A battery pack must not rattle in the bay of a floor robot, which shakes on tile joints and is turned on its back for cleaning. The pack weighs 205 g and is pushed up into the bay from below, and a screwed door then carries it. Its top measures 70 by 38 mm, but the long edges are rounded by 9.4 mm, and the short ones are chamfered by 1 mm. Between the pack's top and the bay's flat ceiling 1.0 mm remains. The part fills that gap, goes in with the pack and comes out with it when the pack is replaced. 100,000 robots are built a year, with one each.

The pad only has to take up 1.0 mm and stay springy, so it is a piece of self-adhesive foam, 1.5 thick, die-cut. In place it is squeezed by a third. That keeps the pack pressed on its door and still leaves some give if pack or bay comes out a little large.

The pack's rounded edges leave a flat strip 38 − 2 × 9.4 = 19.2 wide. At 18 wide the pad lies wholly on that strip, where the adhesive holds. It is 48 long, centred on the pack, and its corners are rounded by 3 so they don't peel as the pack slides in.

With the robot on its back the pack's 2 N rests on about 860 mm², or 2.3 kPa. The pad is stuck to the pack and not to the bay, so a new pack brings a fresh one.

The part in CadQuery (millimetres):

```python
"""Battery pad."""

import cadquery as cq

result = cq.Workplane("XY").rect(48, 18).extrude(1.5).edges("|Z").fillet(3)
```
